Two of these close the base pivot of a robot finger, one at each face of the housing: four to a hand, 80 a year. They carry the ends of the pivot sleeve and take an M3 × 40 bolt, whose head (5.5 across, 3 high) goes in one and whose nut (5.5 across flats, 2.4 high) in the other. One design must serve both ends.

Depths are from the housing's outer face. The seat is round, 17.8 mm across and 7 deep; a hexagon hole, 9.3 across flats, goes on to the finger's slot at 13. The outer faces are 48 mm apart. The sleeve is 4.95 mm across and 34 long, so each end stands 6 into this part. Tightening the bolt must clamp the sleeve, not squeeze the slot. Allow for 220 N sideways at the more heavily loaded end. Nothing may stand out of the face.

The bolt's force has to pass through the sleeve. So the round head is 6.9 mm thick in a seat 7 deep: it bears on the sleeve while its rim is still 0.1 mm off the housing.

A hexagon spigot, 9 mm across flats, reaches to the slot and keeps the part from turning while the bolt is tightened. Its end has a 5 mm bore, 6 deep, for the sleeve, which bears 220 / (5 × 5.5) = 8 MPa, less the lead-ins.

The outer pocket is a hexagon, 5.7 across flats, that holds the nut and also passes the round bolt head. At 5.4 mm deep it leaves 37.2 mm between the two seats, so a 40 mm bolt just fills the nut. The pocket's mouth is widened to 8 mm.

With hexagons inside and out, it is printed in resin, and the sleeve's seat is then sized.

CAD program (CadQuery, mm):

```python
"""Base ring."""

import math
import cadquery as cq

HALF_DEPTH = 24
SLIP = 0.1
PIVOT_HALF = 10.5
PIVOT_DISC = 17.5
PIVOT_POCKET = 5.4
PIVOT_PILOT = 6
RING_DEPTH = 7
RECESS_D = 8
RECESS_DEPTH = 3.2
RECESS_EDGE = 0.5
FORK_GAP = 0.5
SPIGOT_AF = 9
BORE_D = 5
DISC_BORE = 3.2
LEAD_IN = 0.3
M3_AF = 5.5
POCKET_PLAY = 0.2


def hexagon(across_flats, z=0):
    return cq.Workplane("XY", origin=(0, 0, z)).polygon(6, across_flats / math.cos(math.pi / 6))


length, head_t = HALF_DEPTH - PIVOT_HALF - FORK_GAP, RING_DEPTH - SLIP

spigot = (
    hexagon(SPIGOT_AF, -head_t)
    .extrude(head_t - length)
    .faces("<Z").edges().chamfer(LEAD_IN)
)
nut_pocket = hexagon(M3_AF + POCKET_PLAY).extrude(-PIVOT_POCKET)

result = (
    cq.Workplane("XY")
    .circle(PIVOT_DISC / 2)
    .extrude(-head_t)
    .faces(">Z").edges().chamfer(LEAD_IN)
    .union(spigot)
    .cut(nut_pocket)
    # recess
    .faces(">Z").workplane()
    .circle(RECESS_D / 2)
    .cutBlind(-RECESS_DEPTH)
    .faces(">Z").edges(cq.selectors.RadiusNthSelector(0)).chamfer(RECESS_EDGE)
    .faces(">Z").workplane()
    .hole(DISC_BORE)
    # pilot bore
    .faces("<Z").workplane()
    .circle(BORE_D / 2)
    .cutBlind(-PIVOT_PILOT)
    .faces("<Z").edges("%CIRCLE").chamfer(LEAD_IN)
)
```
